We need the cross wall inside a machine base that carries the 7.5 kW cutter motor. Datum: floor, and the middle of the base's front; x right, y back, z up.

It fits between side plates at x = ±362, under a deck at z = 515. Its rear face is at y = 225. On that face lies the motor's sliding plate, held by four M12 screws at x = -213 and 87, z = 161 and 373. Also on it are a ledge under the plate, z = 121 to 141, and a tensioning block at x = 150 to 170, z = 247 to 287.

Motor and pulley weigh 51 kg and the belt pulls them sideways with 1.2 kN, both 148 mm behind the face.

Two cables pass through at x = -335, z = 424 and 458, and two hoses at x = -285, z = 458 and 490, all 8 mm thick. Build 150 a year.

The belt's sideways pull loads this wall more than the motor's weight does: 1,200 N x 148 mm = 178 N m, against 500 x 148 = 74 N m.

I use 12 mm S235 plate, laser-cut, tapped, welded to the deck and both side plates, and painted. Through a column of screw holes 371 mm of its height is left, so the belt's moment gives at most 178,000 / (371 x 12² / 6) = 20 MPa. The 12 mm also gives the M12 threads nearly seven turns, so the motor's plate can be screwed on from behind without nuts in the front compartment.

The wall is 724 mm wide, the full distance between the side plates. Its 395 mm of height reach from the deck to 1 mm below the motor's ledge, so the ledge has plate behind all of it.

One opening, 80 x 93 mm with 12 mm corners, passes both cables and both hoses.

The model, in build123d:

```python
"""Bulkhead. Its front face lies on y = 0 and its lower edge on z = 0; in the machine these are at y = 213 and z = 120."""

from build123d import *

BASE_W = 740
DECK_Z = 535
WALL, DECK_T = 8, 20
BULKHEAD_T = 12
BULKHEAD_Z = 120
SPINDLE_X = 221
MAIN_MOTOR = dict(h=132, a=216, b=140, c=89, hole=12, foot=16, shaft=38, end=80, key=10, over_key=41, tap=12, d=258, length=357, top=188, box=120, box_turn=0)
BELT_CENTRES = 284
MOTOR_X, MOTOR_Z = SPINDLE_X - BELT_CENTRES, 426
PLATE_SLOTS = (300, 212)
PLATE_Z = MOTOR_Z - MAIN_MOTOR["c"] - MAIN_MOTOR["b"] / 2
ENTRY_X = -335
ENTRY_Z = 458
LOW_ENTRY_Z = 424
SENSOR_X = -285
SENSOR_Z = (ENTRY_Z, 490)
RIGHT = (1, 0, 0)
BACK = (0, 1, 0)
CUT = Mode.SUBTRACT
STANDING = (Align.CENTER, Align.CENTER, Align.MIN)


def span(size, middle=0):
    return middle - size / 2, middle + size / 2


def grid(xs, ys, zs):
    """Every point of these coordinates, each a number or several."""
    xs, ys, zs = (v if isinstance(v, (tuple, list)) else (v,) for v in (xs, ys, zs))
    return [(x, y, z) for x in xs for y in ys for z in zs]


def facing(point, way, across=None):
    """A place whose z points along way, and whose x along across."""
    return Plane(origin=point, z_dir=way, x_dir=across or (BACK if way[0] else RIGHT)).location


def block(xs, ys, zs, mode=Mode.ADD):
    with Locations((min(xs), min(ys), min(zs))):
        Box(*(abs(b - a) for a, b in (xs, ys, zs)), align=Align.MIN, mode=mode)


def bosses(points, way, d, length, mode=Mode.ADD):
    with Locations(*[facing(p, way) for p in points]):
        Cylinder(d / 2, length, align=STANDING, mode=mode)


def holes(points, way, d, depth):
    bosses(points, way, d, depth, CUT)


def slab(plane, us, vs, radius, amount, mode=Mode.ADD, taper=0):
    """A rectangle with round corners, extruded."""
    with BuildSketch(plane) as sketch:
        with Locations((sum(us) / 2, sum(vs) / 2)):
            RectangleRounded(us[1] - us[0], vs[1] - vs[0], radius)
    extrude(sketch.sketch, amount=amount, taper=taper, mode=mode)


with BuildPart() as bulkhead:
    block(span(BASE_W - 2 * WALL), (0, BULKHEAD_T), (0, DECK_Z - DECK_T - BULKHEAD_Z))
    holes(grid(span(PLATE_SLOTS[0], MOTOR_X), 0, span(PLATE_SLOTS[1], PLATE_Z - BULKHEAD_Z)), BACK, 12, BULKHEAD_T)
    slab(Plane.XZ, (ENTRY_X - 15, SENSOR_X + 15), (LOW_ENTRY_Z - BULKHEAD_Z - 15, SENSOR_Z[1] - BULKHEAD_Z + 12), 12, -BULKHEAD_T, CUT)  # control cables and hoses

result = bulkhead.part
```
